- Shaft of a 55 W induction motor that also drives the first gear wheel.
- Datum: its gear end, z = 0.
- Gear wheel: 48 teeth, module 0.5, helix 20° left-hand, shift -0.4, at 15.96 centres, z 0 to 6; reduction 4:1.
- Ball bearings 8 × 22 × 7 at z 12.9 to 19.9 and z 92.7 to 99.7. The front one is already in its shield when the shaft goes through it, gear end first.
- Rotor core, bore 10, pressed on at z 33.4 to 73.4.
- An 8.4 hole in the rear cover ends at z 104.7; the gap there must keep out a 1 mm wire.
- 0.2 Nm at 2,650 rpm; 0.84 Nm at a start; reversing.
- 5,000 a year, greased for life.

A 4:1 step asks for 12 teeth. They are cut directly into the shaft, since a separate pinion this small would have little wall left around a bore. A +0.4 shift avoids undercut, and the tip circle is 7.8 mm, so it passes through the 8 mm bearing.

Behind the teeth the shaft narrows to 5.4, just under the 5.5 root circle, so the hob can run out. This neck is the weakest place. At a start the teeth push with 282 N, 9.9 mm from the bearing: 282 × 9.9 / 15.5 = 180 MPa in bending, before the smaller shares of thrust and torsion. That and the tooth wear decide on hardened 42CrMo4. The bending peaks right where the neck meets the front bearing seat. A sharp corner there would more than double the stress, and a hardened shaft can crack from it. So this corner has a 0.5 mm radius, which holds the peak to about 1.7 × 180 = 306 MPa.

The shaft is turned from bar, hobbed, hardened and ground on its 8.006 seats. The 9.9 mm body forms a shoulder for each bearing. A knurl, 10.06 across, grips the core. The 7.9 tail leaves a 0.25 mm gap in the rear cover.

CAD program (build123d, mm):

```python
"""Rotor shaft."""

from math import acos, atan, cos, degrees, pi, radians, sin, tan
from build123d import *

HOUSING_L = 54.8
REGISTER_L = 4.5
POST_A = 18.3
STAGES = [(0.5, 12, 48, 20), (0.7, 16, 40, 0), (0.8, 14, 35, 0), (0.8, 15, 36, 0)]  # module, pinion, wheel, helix
PINION_W, WHEEL_W = (6, 6, 7.5, 12), (6, 4.5, 6, 10)
SHIFT, BACKLASH = 0.4, 0.04  # plus on pinions and minus on wheels; off each tooth
WASHER_T = 0.5
GEAR_PLAY = 0.3
CENTRE_D, CENTRE_L = 2, 4.5  # 60 degree centre holes
TUBE_L = 87
FRONT_RIM = 2.5
REAR_RIM = 2
CAP_H = 2
BEARING_W = 7
SHAFT_SEAT = 8.006
FRONT_SEAT = 6.2
REAR_HUB = 8
STACK_AT = 77
STACK_L = 40
ROTOR_BORE, NECK_D, BODY_D, TAIL_D = 10, 5.4, 9.9, 7.9
GRIP = 0.06  # the knurl is drawn plain, so much larger than its bore
FRONT_AT = HOUSING_L - REGISTER_L
TUBE_AT = FRONT_AT + REGISTER_L + FRONT_RIM
REAR_AT = TUBE_AT + TUBE_L
FRONT_BEARING, REAR_BEARING = FRONT_AT + FRONT_SEAT, REAR_AT - REAR_HUB
THIRD_AT = POST_A + WASHER_T + GEAR_PLAY
FIRST_AT = THIRD_AT + PINION_W[3] + WHEEL_W[2] + WASHER_T
ROTOR_AT = FIRST_AT + PINION_W[1]
ROTOR_L = REAR_AT + REAR_RIM + CAP_H - 0.3 - ROTOR_AT


def polar(r, angle, about=(0, 0)):
    return about[0] + r * cos(radians(angle)), about[1] + r * sin(radians(angle))


def tip_d(stage, pinion):
    m, z1, z2, helix = STAGES[stage]
    return m * ((z1 if pinion else z2) / cos(radians(helix)) + 2 + 2 * (SHIFT if pinion else -SHIFT))


def gear_outline(stage, pinion, backlash=BACKLASH):
    """The pinion or the wheel of a stage: 20 degree involute teeth with round roots."""
    m, z1, z2, helix = STAGES[stage]
    z, shift = (z1, SHIFT) if pinion else (z2, -SHIFT)
    lean, pressure = radians(helix), radians(20)
    across = atan(tan(pressure) / cos(lean))
    pitch, tip = m * z / 2 / cos(lean), tip_d(stage, pinion) / 2
    base, root = pitch * cos(across), tip - 2.25 * m
    half = (pi / 2 + 2 * shift * tan(pressure) - backlash / m) / z + tan(across) - across
    foot = max(base, root + 0.3 * m)
    radii = [foot + (tip - foot) * k for k in (0, 0.15, 0.4, 0.7, 1)]
    flank = [(r, degrees(half - tan(acos(base / r)) + acos(base / r))) for r in radii]
    with BuildSketch(mode=Mode.PRIVATE) as outline:
        with BuildLine():
            for at in (360 * k / z for k in range(z)):
                rise = Spline([polar(r, at - a) for r, a in flank])
                fall = Spline([polar(r, at + a) for r, a in flank])
                ThreePointArc(rise @ 1, polar(tip, at), fall @ 1)
                ThreePointArc(fall @ 0, polar(root, at + 180 / z), polar(foot, at + 360 / z - flank[0][1]))
        make_face()
    return outline.face()


def teeth(stage, pinion):
    """The toothed part of a pinion or wheel, from z = 0."""
    m, z1, z2, helix = STAGES[stage]
    z, hand, width = (z1, 1, PINION_W[stage]) if pinion else (z2, -1, WHEEL_W[stage])
    if helix:
        return twisted(gear_outline(stage, pinion), width, hand * degrees(2 * width * sin(radians(helix)) / (m * z)))
    return Solid.extrude(gear_outline(stage, pinion), (0, 0, width))


def twisted(face, length, angle):
    return Solid.extrude_linear_with_rotation(face, (0, 0, 0), (0, 0, length), angle)


def turned(profile, rounds=(), radius=1, at=(0, 0), mode=Mode.ADD):
    """Revolves (radius, z) points about z; those numbered in rounds are filleted."""
    with BuildSketch(Plane.XZ, mode=Mode.PRIVATE) as section:
        Polygon(*profile, align=None)
        if rounds:
            fillet([section.vertices().sort_by_distance((*profile[k], 0))[0] for k in rounds], radius)
    add(Pos(*at) * Solid.revolve(section.sketch.face(), 360, Axis.Z), mode=mode)


def point_l(d, point=140):
    return d / 2 / tan(radians(point / 2))


def drilled(d, start, end, at=(0, 0), point=140):
    """A blind hole that ends in the drill's point."""
    cone = point_l(d, point) * (1 if end > start else -1)
    turned([(0, start), (d / 2, start), (d / 2, end), (0, end + cone)], at=at, mode=Mode.SUBTRACT)


def centre_hole(d, end, way):
    turned([(0, end), (d / 2, end), (0, end + way * d / 2 * tan(radians(60)))], mode=Mode.SUBTRACT)


def rotor_profile(stock=0):
    """(radius, z) behind the pinion; the stock is ground off the bearing seats."""
    seat, body, knurl, tail = SHAFT_SEAT / 2 + stock, BODY_D / 2, (ROTOR_BORE + GRIP) / 2, TAIL_D / 2
    front, stack, rear = FRONT_BEARING - ROTOR_AT, STACK_AT - ROTOR_AT, REAR_BEARING - ROTOR_AT
    return [(NECK_D / 2, PINION_W[0]), (NECK_D / 2, front), (seat - 0.3, front), (seat, front + 0.8), (seat, front + BEARING_W), (body, front + BEARING_W),
            (body, stack - 1), (knurl, stack), (knurl, stack + STACK_L), (body, stack + STACK_L + 1), (body, rear), (seat, rear),
            (seat, rear + BEARING_W), (tail, rear + BEARING_W + 1), (tail, ROTOR_L - 0.4), (tail - 0.4, ROTOR_L)]


with BuildPart() as shaft:
    add(teeth(0, True))
    # the neck lets the hob run out; it is rounded into the front seat, where the bending peaks
    turned([(0, PINION_W[0]), *rotor_profile(), (0, ROTOR_L)], [2], 0.5)
    centre_hole(CENTRE_D, 0, 1)
    centre_hole(2 * CENTRE_D, ROTOR_L, -1)
    drilled(CENTRE_D, ROTOR_L, ROTOR_L - CENTRE_L, point=118)

result = shaft.part
```
